A towing robot needs a wall round the curved front of its chassis to back a soft bumper pad, which spans 225 to 272 mm above the floor and can be pushed in with 530 N. The wall stands on the edge of an 8 mm steel chassis plate whose underside is at 172 mm; the plate's front is an arc of 393 mm radius that ends where it meets flat sides 263 mm from the centre line, and there the wall joins two side walls. A removable hood comes down outside it, with an inner radius of 398.8 mm about the same centre and its lower edge at 286 mm, and needs at least 3 mm of room all round; a switch lead with a snap bush for a 10 mm hole passes inward on the centre line at 247.5 mm. Ten are needed a year, for dry indoor use.

The wall has one curve and no other shape, so it is a strip of 2 mm S235, laser-cut with its hole and then rolled. It is welded to the chassis plate, which is also S235, and powder-coated.

The inner face takes the plate's 393 mm radius, so the strip lies against the plate's edge for welding. The outer face is then at 395 mm and leaves 3.8 mm to the hood. The strip spans 42 degrees to each side, which brings its ends to the flat sides at 263 mm.

It runs from the plate's underside at 172 mm up to 298 mm. That backs the whole pad and reaches 12 mm up behind the hood's lower edge, so there is no slit to look straight through. The curve stiffens the free upper edge against a push on the pad. The 10 mm hole for the lead's bush is cut flat, on the centre line at 247.5 mm.

CAD program (OpenSCAD, mm):

```openscad
// Front band.

$fn = 96;

ARC_X = 48;  // centre of every arc of the front
SHELL_R = 400;
SHELL_Y = 270;
HOOD_PLAY = 5;  // from the hood's outside to the bands', so that the two weldments go over one another
BAND_T = 2;
BAND_R = SHELL_R - HOOD_PLAY;
BAND_Y = SHELL_Y - HOOD_PLAY;
BAND_TOP = 298;
BAND_ANGLE = asin((BAND_Y - BAND_T) / (BAND_R - BAND_T));
BUMPER_LOW = 225;
TAPE_H = 15;
TAPE_LEAD_D = 10;
TAPE_SLOT = 2 * TAPE_H;
CHASSIS_LOW = 172;
ARC_FN = 720;  // facets of a full turn of the front's arcs

// The place on an arc of the front, so many degrees to the right of straight ahead: z outward.
module on_arc(angle, z, r = SHELL_R) {
    translate([ARC_X, 0, z])
        rotate([0, 0, 180 - angle])
            translate([r, 0, 0])
                rotate([0, 90, 0])
                    children();
}

// A piece of a ring about the front's centre, between two angles from straight ahead.
module sector(inner, outer, start, end, height) {
    translate([ARC_X, 0, 0])
        rotate([0, 0, 180 - end])
            rotate_extrude(angle = end - start, $fn = ARC_FN)
                translate([inner, 0])
                    square([outer - inner, height]);
}

// A hole square through a wall.
module pierce(d, reach = 6) {
    cylinder(d = d, h = 2 * reach, center = true);
}

TAPE_Z = BUMPER_LOW + TAPE_SLOT - TAPE_H / 2;

difference() {
    translate([0, 0, CHASSIS_LOW])
        sector(BAND_R - BAND_T, BAND_R, -BAND_ANGLE, BAND_ANGLE, BAND_TOP - CHASSIS_LOW);
    on_arc(0, TAPE_Z, BAND_R)
        pierce(TAPE_LEAD_D);
}
```
